- The hollow link between a robot's elbow and wrist.
- Datum: its rear face, on the roll axis. A hub of Ø136 bolts on there, with a spigot of Ø102 and eight M6 on a 117 circle.
- Front face at 385: a plate 126 wide and 142 high, with M6 at ±50 across and ±24 up, and 8 mm dowels at ±50 across. The dowels also locate the wrist's neck, in front of the plate, so their holes are H7 with a position tolerance of 0.02.
- That plate carries two motors, 60 square, 32 above and below the axis, reaching 160 back inside.
- On top, 70 above the axis, lies a lid of 220 × 74, centred at 165, with six M4 at 0 and ±98 along and ±29 across. A valve block 64 × 36 hangs from it.
- A Ø16 conduit leaves underneath at 113.
- 520 N m bending at the rear, 280 N m twist. Keep it light.
- 60 a year. One core only.

A closed box is the lightest way to carry bending and twist round two motors. I cast it in A356, in sand, with one core that runs out at both ends. The rear is nearly round, to suit the hub, and grows into a box 130 wide and 144 high with walls of 7 round the motors. Even across the lid's opening, the 520 N m gives less than 10 MPa.

At the front the room narrows to 82 wide. That leaves thick metal for the M6 threads and dowels at ±50, and the 60 mm motors still slide in. Under the lid the roof is about 12 thick, for the M4 threads. Only at the lid's front end, over the motors, does it thin to 5; the two threads there have seven turns, which is enough for a lid. The opening there is 176 × 44, which passes the valve block and a hand's fingers. A bore of 22 underneath takes the conduit in a grommet. Both end faces, the 102 bore, the lid's seat and opening, and the holes are machined; the rest stays as cast and is painted. The two dowel holes are reamed in one set-up, to hold their 0.02.

CAD program (CadQuery, mm):

```python
"""Forearm. x runs forward along the roll axis, with the rear face at x = 235; z is up."""

import math
import cadquery as cq

STOCK, RIDGE = 3, 5.5  # machining stock on castings, and at the ridge of a drafted face
FOREARM_X, FOREARM_W, FOREARM_H, FOREARM_WALL = (235, 620), 130, 144, 7
HUB_PCD = 117
LID_X, LID_L, LID_W, LID_SCREWS = 400, 220, 74, [(x, y) for x in (-98, 0, 98) for y in (-29, 29)]
VALVE_X = 348
HOSE_HOLE_D = 22
NECK_SCREWS = [(y, z) for y in (-50, 50) for z in (-24, 24)]
NECK_DOWEL_Y = 50
DOWEL_D = 8
PITCH = {6: 1}
LEAD = 0.5
LID_Z = FOREARM_H / 2 - 2


def tap(plane, m, depth):
    """Blind threads at the plane's points, with the core hole three pitches deeper."""
    core, floor = (m - PITCH[m]) / 2, depth + 3 * PITCH[m]
    profile = [(0, 0), (m / 2, 0), (m / 2, -depth), (core, -depth), (core, -floor), (0, -floor - 0.6 * core)]
    tool = cq.Workplane("XZ").polyline(profile).close().revolve(360, (0, 0), (0, 1)).val()
    return plane.eachpoint(lambda loc: tool.moved(loc), True)


def section(x, half, z0, z1, n, slope):
    """The outline across X at x: half the width at height 0, z0 to z1 high. n: 2 an ellipse, 3 full, 6 nearly square. Both halves lean in by slope, the draft."""
    edges = []
    for high in (z1, z0):
        lean = min(slope * abs(high), 0.6 * half)
        turns = [k * math.pi / 400 for k in range(401)]
        rise = [abs(math.sin(t)) ** (2 / n) if 0 < k < 400 else 0 for k, t in enumerate(turns)]
        fine = [
            cq.Vector(x, (half - lean * r) * math.copysign(abs(math.cos(t)) ** (2 / n), math.cos(t)), high * r)
            for t, r in zip(turns, rise)
        ]
        run = [0]
        for a, b in zip(fine, fine[1:]):
            run.append(run[-1] + (b - a).Length)
        points, i = [fine[0]], 0
        for k in range(1, 12):
            s = run[-1] * k / 12
            while run[i + 1] <= s:
                i += 1
            points.append(fine[i] + (fine[i + 1] - fine[i]) * ((s - run[i]) / (run[i + 1] - run[i])))
        points.append(fine[-1])
        ways = [cq.Vector(0, -lean, way * high).normalized() * (run[-1] / 12) for way in (1, -1)]
        edges.append(cq.Edge.makeSpline(points, tangents=ways, parameters=list(range(13)), scale=False))
    return cq.Wire.assembleEdges(edges)


def even(rows):
    """Rows at even steps, on curves that pass through the given ones and never overshoot them: a loft through uneven sections bulges."""
    steps = [math.hypot(b[0] - a[0], max(abs(v - u) for u, v in zip(a[1:4], b[1:4]))) for a, b in zip(rows, rows[1:])]
    rates = [[(v - u) / h for u, v in zip(a, b)] for a, b, h in zip(rows, rows[1:], steps)]
    slopes = [
        rates[0],
        *([2 * p * q / (p + q) if p * q > 0 else 0 for p, q in zip(a, b)] for a, b in zip(rates, rates[1:])),
        rates[-1],
    ]
    out, count = [], min(max(round(sum(steps) / 15), 20), 40)
    for i in range(count):
        s, k = i * sum(steps) / (count - 1), 0
        while k < len(steps) - 1 and s > steps[k]:
            s, k = s - steps[k], k + 1
        t, h = s / steps[k], steps[k]
        out.append([
            (1 + 2 * t) * (1 - t) ** 2 * a + t * (1 - t) ** 2 * h * p + t * t * (3 - 2 * t) * b + t * t * (t - 1) * h * q
            for a, b, p, q in zip(rows[k], rows[k + 1], slopes[k], slopes[k + 1])
        ])
    return out


def body(rows, draft=1.5):
    """A smooth solid along X through rows (x, half width, z0, z1, n)."""
    rows = even(rows)
    near = [(rows[max(k - 1, 0)], rows[min(k + 1, len(rows) - 1)]) for k in range(len(rows))]
    steep = [min(math.hypot(1, abs(b[1] - a[1]) / (b[0] - a[0])), 4) for a, b in near]
    wires = [section(*r, math.tan(math.radians(draft)) * s) for r, s in zip(rows, steep)]
    return cq.Workplane(obj=cq.Solid.makeLoft(wires))


def rounded_rect(w, h, r):
    return cq.Sketch().rect(w, h).vertices().fillet(r)


def forearm_skin():
    w, h, (x0, x1) = FOREARM_W / 2, FOREARM_H / 2, FOREARM_X
    skin = body([
        (x0 - RIDGE, 69, -69, 69, 2.3),
        (x0 + 25, 68, -71, 71, 3),
        (x0 + 70, w, -h, h, 4.5),
        (x1 - 40, w, -h, h, 4.5),
        (x1 + RIDGE, w, -h, h, 4.5),
    ])
    # both end faces are machined flat
    ends = cq.Workplane("YZ", origin=(x0, 0, 0)).rect(160, 160).extrude(x1 - x0)
    pad = (
        cq.Workplane("XY", origin=(LID_X, 0, LID_Z - 12))
        .placeSketch(
            rounded_rect(LID_L + 14, LID_W + 16, 16),
            rounded_rect(LID_L + 6, LID_W + 6, 12).moved(cq.Location((0, 0, 12 + STOCK))),
        )
        .loft(ruled=True)
    )
    return skin.intersect(ends).union(pad)


def forearm_core():
    w, h, (x0, x1) = FOREARM_W / 2 - FOREARM_WALL, FOREARM_H / 2 - FOREARM_WALL, FOREARM_X
    return body([
        (x0 - 50, 48, -48, 48, 2),
        (x0 + 18, 48, -48, 48, 2),
        (x0 + 45, 54, -55, 55, 3),
        (x0 + 80, w, -h, h - 7, 4.5),
        (x1 - 150, w, -h, h - 6, 4.5),
        (x1 - 125, w, -h, h, 5),
        (x1 - 50, w, -h, h, 5),
        (x1 - 24, 41, -h, h, 7),
        (x1 + 50, 41, -h, h, 7),
    ])


rear = cq.Workplane(cq.Plane((FOREARM_X[0], 0, 0), (0, 1, 0), (-1, 0, 0)))
front = cq.Workplane("YZ", origin=(FOREARM_X[1], 0, 0))
lid = cq.Workplane("XY", origin=(LID_X, 0, LID_Z))

# a bore that the hub's spigot slides into, with a lead
x, r = FOREARM_X[0], (102 + 0.16) / 2
pilot = (
    cq.Workplane("XY")
    .polyline([(x, 0), (x, r + LEAD), (x + LEAD, r), (x + 5, r), (x + 5, 0)])
    .close()
    .revolve(360, (0, 0), (1, 0))
)
lid_seat = lid.rect(LID_L + 30, LID_W + 40).extrude(6).edges("|Z").fillet(10)
lid_window = lid.rect(LID_L - 44, LID_W - 30).extrude(-24).edges("|Z").fillet(11)
hose_hole = cq.Workplane("XY", origin=(VALVE_X, 0, -LID_Z + 10)).circle(HOSE_HOLE_D / 2).extrude(-16)

forearm = (
    forearm_skin()
    .cut(forearm_core())
    .cut(pilot)
    .cut(lid_seat)
    .cut(lid_window)
    .cut(hose_hole)
    .cut(tap(rear.polarArray(HUB_PCD / 2, 180 / 8, 360, 8), 6, 14))
    .cut(tap(front.pushPoints(NECK_SCREWS), 6, 14))
    .cut(front.pushPoints([(-NECK_DOWEL_Y, 0), (NECK_DOWEL_Y, 0)]).circle(DOWEL_D / 2).extrude(-9))
    .cut(lid.pushPoints(LID_SCREWS).circle(4 / 2).extrude(-20))
)

result = forearm
```
